- Ends the free length of six guitar strings at the head and keeps their spacing.
- Datum: the seat, at the end face of the fingerboard. The fingerboard is 52 mm wide and 7 mm high there.
- The seat is 5 mm long. Behind it the head falls away at 14°.
- Strings lie at 8.4 mm above the seat, measured to their undersides at the fingerboard end.
- From the bass side they are at -21, -12.6, -4.2, 4.2, 12.6 and 21 mm, with diameters of 1.1, 0.9, 0.75, 1.0, 0.8 and 0.7 mm.
- Each pulls with up to 75 N and bends down by 20 to 28° towards its tuner.
- Strings must slide while being tuned and lift out for changing.
- 24 a year.

Each string presses down with up to 75 x sin 28° = 35 N on a tiny area and slides there during tuning. I use phenolic laminate: hard, uniform and easy to polish.

The block fills the seat, 52 mm wide and 5 mm long. Its front is 8.95 mm high, so the strings sit 0.55 mm deep. That is about half of the thickest string, which holds the spacing yet lets every string lift out.

Top and slots fall 14 degrees towards the head. The string therefore leaves the nut at the front edge, and the free length ends there.

Each slot is round and 0.1 mm wider than its string, so the string neither pinches nor rattles sideways. I saw the blank and drill the slots in a jig, one drill size for each string, before polishing.

The part in FreeCAD (millimetres):

```python
"""Nut."""

from math import cos, radians, sin, tan

import FreeCAD as App
import Part
from FreeCAD import Vector

NUT_W = 52
NUT_T = 5
HEAD_ANGLE = 14
NUT_H, NUT_FLOOR, NUT_PLAY = 8.95, 8.4, 0.1
NUT_SPAN = 42
GAUGES = [1.1, 0.9, 0.75, 1, 0.8, 0.7]
NUT_X = [NUT_SPAN * (k / 5 - 0.5) for k in range(6)]


def nut_slot(k):
    """On the axis of a string's slot, Z toward the head."""
    up = Vector(0, sin(radians(HEAD_ANGLE)), cos(radians(HEAD_ANGLE)))
    head = Vector(0, cos(radians(HEAD_ANGLE)), -sin(radians(HEAD_ANGLE)))
    origin = Vector(NUT_X[k], 0, NUT_FLOOR) + up * ((GAUGES[k] + NUT_PLAY) / 2)
    return App.Placement(origin, App.Rotation(up, Vector(1, 0, 0), head, "ZXY"))


profile = Part.makePolygon([
    Vector(-NUT_W / 2, 0, 0),
    Vector(-NUT_W / 2, NUT_T, 0),
    Vector(-NUT_W / 2, NUT_T, NUT_H - NUT_T * tan(radians(HEAD_ANGLE))),
    Vector(-NUT_W / 2, 0, NUT_H),
    Vector(-NUT_W / 2, 0, 0),
])
result = Part.Face(profile).extrude(Vector(NUT_W, 0, 0))
for k, gauge in enumerate(GAUGES):
    slot = Part.makeCylinder((gauge + NUT_PLAY) / 2, 4 * NUT_T, Vector(0, 0, -2 * NUT_T))
    slot.Placement = nut_slot(k)
    result = result.cut(slot)

Part.show(result)
```
